This housing catches and stores the oil in a vacuum pump's exhaust. Positions are x/y/z in mm: shaft axis at x −204, z 140, motor flange at y 70; y to the fan end, z from the floor.

- Pump stage: opening 104 × 58 at −100/311/147, knitted pad 110 × 64 × 8 in it, M8 at y 271 and 351, z 70 and 196.
- Two filters 70 × 242, changed from the fan end: spigots 35 × 20 at ±42/118/238.
- Exhaust cover at 0/380/238: M6 at x 0, ±84, z ±36. Service cover at 30/380/76: M6 at ±55, ±42.
- Oil filter: 3/4-16 UNF at −19/−5/64.
- Core plugs: M54 × 2, rim 63, O-ring 54 × 2.5, seated at 3/3/155.5 and 3/3/236.5.
- G1/8 lines: feed −72/28/64, return −98/203/201.
- Lifting eye: M10 at −128/193/267, 740 N. Foot: M8 at 81/306/20.
- Motor and cooler reach 106 from the shaft, the terminal box 141 upward.
- 2.5 L oil, 0.5 bar, 84 °C; 1,200 a year.

Gas entering from the stage meets a wall that hangs across its path, and large drops fall into the sump. The gas then runs to the motor end, rises, and enters the filters through a bulkhead. They lie above a deck at z 196. Oil dripping from them gathers there, and the return hole starts 2 mm above it.

Such a hollow shape is gravity die cast in A356 round a sand core. The core comes out through the cover openings and two M54 holes in the motor-side face.

Walls are about 6 mm. Between sump floor and deck the outer wall spans 149 mm; as a flat clamped strip it sees 0.05 × 149² / (2 × 6²) = 15 MPa. Ribs 9 mm high on its lower part add cooling surface.

Each filter seat lies 262 mm inside the end face, out of reach, so rails and a 20° funnel guide the spigot home.

Beside the cooler the inner side stays 134 mm from the shaft, leaving 28 mm for air.

The part in build123d (millimetres):

```python
"""Separator."""

from functools import cache
from math import cos, radians, sin, tan
from build123d import *

def polar(r, angle, about=(0, 0)):
    return about[0] + r * cos(radians(angle)), about[1] + r * sin(radians(angle))


def corners(u, v, about=(0, 0)):
    return [(about[0] + i * u / 2, about[1] + j * v / 2) for i, j in ((1, 1), (-1, 1), (-1, -1), (1, -1))]


M6 = (6, 1)
M8 = (8, 1.25)
M10 = (10, 1.5)
M54 = (54, 2)
G18 = (9.73, 0.907)
UNF34 = (19.05, 1.588)  # 3/4-16 UNF of the spin-on filter
DRAFT = 1
DIE_DRAFT = 2
STOCK = 2
DIE_STOCK = 1.5
AXIS_Z = 140
STAGE_Y = 311
FOOT_H = 20
BORE = 130
ROTOR_D = 110
STAGE_L = 166
RADIAL_GAP = 0.05
SEAL_ANGLE = 45  # where the rotor all but touches the bore
OIL_ANGLE = SEAL_ANGLE + 180
ECCENTRIC = (BORE - ROTOR_D) / 2 - RADIAL_GAP
CENTRE = polar(ECCENTRIC, OIL_ANGLE)
CHEST_Y = 7
CHEST_H = 58
CHEST_L = 104
CHEST_R = 9
FLANGE_X = 104
FLANGE_H = 148
FLANGE_L = 132
FLANGE_SCREWS = corners(80, 126, (0, CENTRE[1]))
PLATE_T = 18
OIL_D = 6
STUD_TAP = 9.5
CELL_PORT_Z = PLATE_T - STOCK
SEP_X, SEP_HALF, SEP_L, SEP_TOP, SEP_BOTTOM, SUMP_Z, BEVEL, WALL = 204, 96, 380, 291, 17, 34, 13, 6
MOTOR_ROOM, POSTS = 134, (29, 357)
INNER_X = MOTOR_ROOM - SEP_X
GROOVES, GROOVE_Y, GROOVE_PITCH, GROOVE_W, GROOVE_TOP, GROOVE_DEPTH, SUMP_BEVEL = 13, 40, 25.5, 20, 107, 9, 20
PANEL_AT, PANEL_L, PANEL_H, PANEL_DEPTH = (190.5, 226.5), 325, 45, 1  # the sunk field in the outer wall
PLUGS = [(3, 236.5), (3, 155.5)]
PLUG_D = 63
PLUG_L = 21
PLUG_Y = 3
PLUG_SEAT, PLUG_MOUTH = PLUG_D + 1, PLUG_Y + 0.2  # the seat's edge is broken from this height
PLUG_RING = (54, 2.5)
PLUG_RELIEF = 5.5
OIL_FILTER_AT = (-19, 64)
OIL_FILTER_Y = -5
OIL_PAD = (-62, 21, 104)
NIPPLE_L = 14
NIPPLE_BORE = 12
OIL_PAD_BEVEL, OIL_PAD_R = 20, 9
SUMP_HOLE_AT, SUMP_HOLE_D, FEED_Y, FEED_X = (2, 55), 10, 28, INNER_X - 2
BOSS_X, BOSS_Z, BOSS_D, EYE_Y, SPARE_Y = -128, 267, 28, 193, 86
FOOT_AT, LUG_L, LUG_Z, NUT_ROOM = (81, 306), 54, 30, (24, 74)
NECK_X, DEMISTER = FLANGE_X - SEP_X, (CHEST_L + 6, CHEST_H + 6, 8)
DECK_Z, BULKHEAD_Y, BULKHEAD_T, BAFFLE_Z = 196, 118, 12, 112
MIST_Z = 238
MIST_X = (-42, 42)
MIST_SEAT = 35
MIST_WINDOW = 74
MIST_SPIGOT = 20
FUNNEL_D, FUNNEL_ANGLE, RAIL_X, RAIL_W, RAIL_Z = 41, 20, 20, 5, MIST_Z - 30  # each filter slides on two rails into a funnel before its seat
BANJO_L = 18
RETURN_Y, RETURN_Z, RETURN_X = STAGE_Y - STAGE_L / 2 - CELL_PORT_Z - BANJO_L / 2, DECK_Z + 5, -SEP_HALF - 2
COVER_TAP = 14
EXHAUST_H = 88
EXHAUST_SPAN = MIST_X[1] - MIST_X[0] + MIST_WINDOW
EXHAUST_CORNERS, EXHAUST_MIDDLE, TAB = corners(168, 72), [(0, 36), (0, -36)], 9
EXHAUST_SCREWS = EXHAUST_CORNERS + EXHAUST_MIDDLE
SERVICE_AT = (30, 76)
SERVICE_WINDOW = (92, 70)
SERVICE_SCREWS = corners(110, 84)
UP, DOWN = (Align.CENTER, Align.CENTER, Align.MIN), (Align.CENTER, Align.CENTER, Align.MAX)
CUT = Mode.SUBTRACT


def facing(way, at=(0, 0, 0), x=None):
    """A place whose z points along way."""
    return Plane(at, x_dir=x or ((0, 1, 0) if way[0] and not way[1] else (1, 0, 0) if not way[0] else (0, 0, 1)), z_dir=way).location


def hole(d, depth):
    Cylinder(d / 2, depth, align=DOWN, mode=CUT)


def tapped(thread, depth):
    hole(thread[0], depth)
    hole(round(thread[0] - thread[1], 1), depth + 3 * thread[1])


def groove(ring):
    """Inner and outer radius and depth of the face groove for an O-ring (bore, cord)."""
    return ring[0] / 2, ring[0] / 2 + 1.35 * ring[1], 0.78 * ring[1]


def turned(*outline):
    with BuildPart() as body:
        with BuildSketch(Plane.XZ):
            Polygon(*outline, align=None)
        revolve(axis=Axis.Z)
    return body.part


def cone(d, z0, z1, draft=DIE_DRAFT):
    """A drafted boss, d across at z0."""
    return turned((0, z0), (d / 2, z0), (d / 2 - abs(z1 - z0) * tan(radians(draft)), z1), (0, z1))


def pad(plane, at, w, h, r, length, draft=0):
    """A block with round corners that rises from plane."""
    with BuildPart() as block:
        with BuildSketch(plane), Locations(at):
            RectangleRounded(w, h, r)
        extrude(amount=length, taper=draft)
    return block.part


def along_y(outline, y0, y1, r=0):
    """A prism of the outline (x, z)."""
    with BuildPart() as prism:
        with BuildSketch(Plane.XZ.offset(-y0)) as section:
            Polygon(*outline, align=None)
            if r:
                fillet(section.vertices(), r)
        extrude(amount=y0 - y1)
    return prism.part


def both_ways(outline, r, reach=SEP_HALF + 1):
    """The outline (y, z), drafted both ways from the parting."""
    with BuildPart() as body:
        with BuildSketch(Plane.YZ) as side:
            Polygon(*outline, align=None)
            fillet(side.vertices(), r)
        extrude(amount=reach, taper=DRAFT)
        mirror(about=Plane.YZ)
    return body.part


def block(x, y, z, r=4):
    with BuildPart() as body:
        with Locations((x[0], y[0], z[0])):
            Box(x[1] - x[0], y[1] - y[0], z[1] - z[0], align=(Align.MIN,) * 3)
        fillet(body.edges(), r)
    return body.part


def separator_section(inset, outer):
    """Seen along the shaft: bevelled on top, and hollowed on the inner side to clear the motor."""
    half, top, bevel = SEP_HALF - inset, SEP_TOP - inset * 1.3, BEVEL + 2 - inset / 2
    with BuildPart() as prism:
        with BuildSketch(Plane.XZ.offset(20)):
            Polygon((-half, -20), *outer, (half, top - bevel + 1), (half - bevel - 4, top + 5), (bevel + 4 - half, top + 5), (-half, top - bevel + 1), align=None)
            with Locations((-SEP_X, AXIS_Z)):
                Circle(MOTOR_ROOM + inset, mode=CUT)
                Rectangle(2 * (MOTOR_ROOM + inset), 2 * AXIS_Z + 60, align=(Align.CENTER, Align.MAX), mode=CUT)
        extrude(amount=-SEP_L - 40)
    return prism.part


@cache
def separator_body(stock):
    """The outside as cast."""
    floor, low, high = SEP_HALF - GROOVE_DEPTH, SEP_BOTTOM, SEP_TOP
    with BuildPart() as body:
        add(both_ways([(-1, low), (POSTS[0], low), (POSTS[0], SUMP_Z), (POSTS[1], SUMP_Z), (POSTS[1], low), (SEP_L + 1 + 1.3 * stock, low),
                       (SEP_L + 1 + 1.3 * stock, high), (BEVEL - 1, high), (-1, high - BEVEL + 1)], 3.5))
        add(separator_section(0, [(SEP_HALF, -20)]), mode=Mode.INTERSECT)
        fillet([e for e in body.edges() if e.center().X > SEP_HALF - 0.1 and e.center().Y < 2 and e.length > 100], 2.5)
        grooves = [pad(Plane.YZ.offset(SEP_HALF + 0.5), (GROOVE_Y + k * GROOVE_PITCH, GROOVE_TOP / 2), GROOVE_W, GROOVE_TOP, 1.5, -30, DRAFT) for k in range(GROOVES)]
        sump = along_y([(0, SUMP_Z - 2), (floor - SUMP_BEVEL - 2, SUMP_Z - 2), (floor, SUMP_Z + SUMP_BEVEL), (floor, high), (0, high)], 0, SEP_L)
        add(Part() + grooves - sump, mode=CUT)
        add(pad(Plane.YZ.offset(SEP_HALF + 0.5), (FOOT_AT[1], sum((LUG_Z, NUT_ROOM[1])) / 2 - 4), NUT_ROOM[0], NUT_ROOM[1] - LUG_Z + 8, 3, -29, DRAFT), mode=CUT)
        add(pad(Plane.YZ, (FOOT_AT[1], (FOOT_H + LUG_Z + 6) / 2), LUG_L + 2, LUG_Z - FOOT_H + 9 + 2 * stock, 2, SEP_HALF - 0.3, DRAFT))
        add(pad(Plane.YZ.offset(SEP_HALF), (FOOT_AT[1], LUG_Z + 6.8), NUT_ROOM[0] - 3, 14, 2, FOOT_AT[0] - 11 - SEP_HALF, 0.5), mode=CUT)  # seat of the foot's nut
        add(pad(Plane.YZ.offset(SEP_HALF), PANEL_AT, PANEL_L, PANEL_H, 2, -PANEL_DEPTH, 20), mode=CUT)
        x0, x1, top = OIL_PAD
        with BuildPart():  # the oil filter's pad
            for reach in (x0 - 2, x1 + 2):
                add(pad(Plane.YZ, ((OIL_FILTER_Y - stock + 9) / 2, (top + low + 1) / 2), 9 - OIL_FILTER_Y + stock + 2, top - low - 1, 2.5, reach, DRAFT))
            add(along_y([(x0, 0), (x1, 0), (x1, top + 1), (x0 + OIL_PAD_BEVEL, top + 1), (x0, top + 1 - OIL_PAD_BEVEL)], -20, 20, OIL_PAD_R), mode=Mode.INTERSECT)
        add(pad(Plane.YZ, (SEP_L + stock - 12, MIST_Z - EXHAUST_H / 2 + 10), 26, 32, 3, 1 - SEP_HALF, DRAFT))  # land for the exhaust cover's inner corner
        inward = Plane.YZ.offset(INNER_X + 4)
        add(pad(inward, (STAGE_Y, AXIS_Z + CENTRE[1]), FLANGE_L + 4, FLANGE_H + 4, 8, NECK_X - stock - INNER_X - 4, DIE_DRAFT))
        for x, y, z, d in ((BOSS_X - stock, EYE_Y, BOSS_Z, BOSS_D + 3), (BOSS_X + 4, SPARE_Y, BOSS_Z, BOSS_D), (RETURN_X - stock, RETURN_Y, RETURN_Z, 22), (FEED_X - stock, FEED_Y, OIL_FILTER_AT[1], 22)):
            with Locations(facing((-1, 0, 0), (INNER_X + 4, y, z))):
                add(cone(d, 0, INNER_X + 4 - x))
        fillet(body.edges().filter_by(GeomType.CIRCLE).filter_by_position(Axis.X, BOSS_X + 3.9, BOSS_X + 4.1), 4)
    return body.part


@cache
def separator_room():
    """The core: sump, lower chamber, riser and filter chamber, with their openings."""
    wall, front, back = SEP_HALF - WALL, WALL + 1, SEP_L - 8
    lower, floor = wall - GROOVE_DEPTH, SUMP_Z + WALL + 1
    neck, nx, nz = (STAGE_Y, AXIS_Z + CHEST_Y), *OIL_FILTER_AT
    with BuildPart() as room:
        add(both_ways([(front, floor), (back, floor), (back, SEP_TOP - WALL - 1), (BEVEL + 4, SEP_TOP - WALL - 1), (front, SEP_TOP - BEVEL - 4)], 6))
        add(separator_section(WALL, [(lower - SUMP_BEVEL - 55, -20), (lower, floor + SUMP_BEVEL - 5), (lower, GROOVE_TOP + 5), (wall, GROOVE_TOP + 14)]), mode=Mode.INTERSECT)
        add(block((NECK_X + 12, 0), (STAGE_Y - FLANGE_L / 2 + 6, back - 2), (AXIS_Z + CENTRE[1] - FLANGE_H / 2 + 6, DECK_Z - 2), 8))
        add(block((WALL, FOOT_AT[0] - 26), (FOOT_AT[1] - LUG_L / 2 + WALL, FOOT_AT[1] + LUG_L / 2 - WALL), (FOOT_H + WALL, floor + 10), 5))  # cores out the foot's lug
        far, out = SEP_L + 20, SEP_HALF + 20
        add(block((-out, out), (BULKHEAD_Y - BULKHEAD_T, far), (DECK_Z - WALL, DECK_Z), 2.5), mode=CUT)
        add(block((-out, out), (BULKHEAD_Y - BULKHEAD_T, BULKHEAD_Y), (DECK_Z - 5.5, SEP_TOP), 2.5), mode=CUT)
        add(block((-WALL / 2, WALL / 2), (STAGE_Y - CHEST_L / 2 - 10, far), (BAFFLE_Z, DECK_Z - 1), 2.5), mode=CUT)
        add(block((FOOT_AT[0] - 20, out), (FOOT_AT[1] - NUT_ROOM[0] / 2 - WALL, FOOT_AT[1] + NUT_ROOM[0] / 2 + WALL), (0, NUT_ROOM[1] + WALL), 8), mode=CUT)
        add(block((-out, nx + 14), (-10, FEED_Y + 11), (nz - 13, nz + 13), 9), mode=CUT)
        bosses = [((0, 1, 0), (x, 0, z), PLUG_D + 6, PLUG_L + 1) for x, z in PLUGS]
        bosses += [((0, -1, 0), (x, SEP_L, MIST_Z + z), 20, 25) for x, z in EXHAUST_CORNERS]
        bosses += [((0, -1, 0), (SERVICE_AT[0] + x, SEP_L, SERVICE_AT[1] + z), 16, 25) for x, z in SERVICE_SCREWS]
        bosses += [((1, 0, 0), (NECK_X, STAGE_Y + y, AXIS_Z + z), 22, 28) for y, z in FLANGE_SCREWS]
        bosses += [((1, 0, 0), (RETURN_X, RETURN_Y, RETURN_Z), 20, 24)]
        bosses += [((0, -1, 0), (x, BULKHEAD_Y - 1, MIST_Z), MIST_SEAT + 14, MIST_SPIGOT - 1) for x in MIST_X]
        add([facing(way, at) * cone(d, 0, length) for way, at, d, length in bosses], mode=CUT)
        for x, z in PLUGS:
            with Locations(facing((0, 1, 0), (x, -20, z))):
                Cylinder(M54[0] / 2 - 3, PLUG_L + 24, align=UP)
        with Locations(*[facing((0, 1, 0), (x, BULKHEAD_Y, MIST_Z)) for x in MIST_X]):
            Cylinder(MIST_SEAT / 2 - 2, MIST_SPIGOT + 2, align=DOWN)
            add(cone(FUNNEL_D, 0, -MIST_SPIGOT + 2, FUNNEL_ANGLE))
        end = Plane.XZ.offset(-far)
        add(pad(end, (0, MIST_Z), EXHAUST_SPAN, MIST_WINDOW, MIST_WINDOW / 2 - 1, 50))
        for span in ((MIST_Z + EXHAUST_MIDDLE[0][1] - TAB, SEP_TOP), (DECK_Z - 5, MIST_Z + EXHAUST_MIDDLE[1][1] + TAB)):
            add(block((-TAB, TAB), (SEP_L - 22, SEP_L + 8), span), mode=CUT)
        for x in [x + way * RAIL_X for x in MIST_X for way in (1, -1)]:
            add(block((x - RAIL_W / 2, x + RAIL_W / 2), (BULKHEAD_Y + 30, SEP_L + 8), (DECK_Z - 4, RAIL_Z), 2.4), mode=CUT)
        add(pad(end, SERVICE_AT, *SERVICE_WINDOW, 14, 32))
        add(pad(Plane.YZ.offset(NECK_X - 20), neck, CHEST_L, CHEST_H, CHEST_R, 40))
    return room.part


def separator_faces():
    """The milled faces: the way each looks, its middle, its size."""
    return [((0, 1, 0), (0, SEP_L, AXIS_Z), (300, 340)),
            ((0, -1, 0), (sum(OIL_PAD[:2]) / 2, OIL_FILTER_Y, OIL_FILTER_AT[1]), (100, 100)),
            ((-1, 0, 0), (NECK_X, STAGE_Y, AXIS_Z + CENTRE[1]), (FLANGE_L + 20, FLANGE_H + 20)),
            ((-1, 0, 0), (BOSS_X, EYE_Y, BOSS_Z), (44, 44)),
            ((-1, 0, 0), (RETURN_X, RETURN_Y, RETURN_Z), (44, 44)),
            ((-1, 0, 0), (FEED_X, FEED_Y, OIL_FILTER_AT[1]), (44, 44)),
            ((0, 0, -1), (FOOT_AT[0] - 45, FOOT_AT[1], FOOT_H), (140, LUG_L + 10))]


COVER_SCREWS = [(x, MIST_Z + z) for x, z in EXHAUST_SCREWS] + [(SERVICE_AT[0] + x, SERVICE_AT[1] + z) for x, z in SERVICE_SCREWS]

nx, nz = OIL_FILTER_AT
with BuildPart() as housing:
    add(separator_body(DIE_STOCK))
    add(separator_room(), mode=CUT)
    for way, at, size in separator_faces():
        with Locations(facing(way, at)):
            Box(*size, 12, align=UP, mode=CUT)
    add(pad(Plane.YZ.offset(NECK_X), (STAGE_Y, AXIS_Z + CHEST_Y), *DEMISTER[:2], CHEST_R + 3, DEMISTER[2]), mode=CUT)
    with Locations(*[facing((0, -1, 0), (x, PLUG_Y, z)) for x, z in PLUGS]):
        add(turned((0, 0), (PLUG_SEAT / 2, 0), (PLUG_SEAT / 2, PLUG_MOUTH), (PLUG_SEAT / 2 + 2, PLUG_MOUTH + 2), (0, PLUG_MOUTH + 2)), mode=CUT)
        hole(2 * groove(PLUG_RING)[1], groove(PLUG_RING)[2])
        hole(M54[0] + 1, PLUG_RELIEF)
        hole(M54[0], PLUG_L)
    with Locations(*[facing((0, 1, 0), (x, BULKHEAD_Y, MIST_Z)) for x in MIST_X]):
        hole(MIST_SEAT, MIST_SPIGOT)
    with Locations(facing((0, -1, 0), (nx, OIL_FILTER_Y, nz))):
        hole(UNF34[0], NIPPLE_L + 2)
        hole(17.5, NIPPLE_L + 7)
        hole(NIPPLE_BORE, FEED_Y - OIL_FILTER_Y + 3)
    with Locations(facing((0, -1, 0), (SUMP_HOLE_AT[0], OIL_FILTER_Y, SUMP_HOLE_AT[1]))):
        hole(SUMP_HOLE_D, 16)
    for at, depth in (((FEED_X, FEED_Y, nz), nx - FEED_X), ((RETURN_X, RETURN_Y, RETURN_Z), 28)):
        with Locations(facing((-1, 0, 0), at)):
            tapped(G18, STUD_TAP)
            hole(OIL_D, depth)
    with Locations(facing((-1, 0, 0), (BOSS_X, EYE_Y, BOSS_Z))):
        tapped(M10, 20)
    with Locations(*[facing((-1, 0, 0), (NECK_X, STAGE_Y + y, AXIS_Z + z)) for y, z in FLANGE_SCREWS]):
        tapped(M8, 18)
    with Locations(*[facing((0, 1, 0), (x, SEP_L, z)) for x, z in COVER_SCREWS]):
        tapped(M6, COVER_TAP)
    with Locations((*FOOT_AT, LUG_Z)):
        hole(9, LUG_Z)

result = housing.part
```
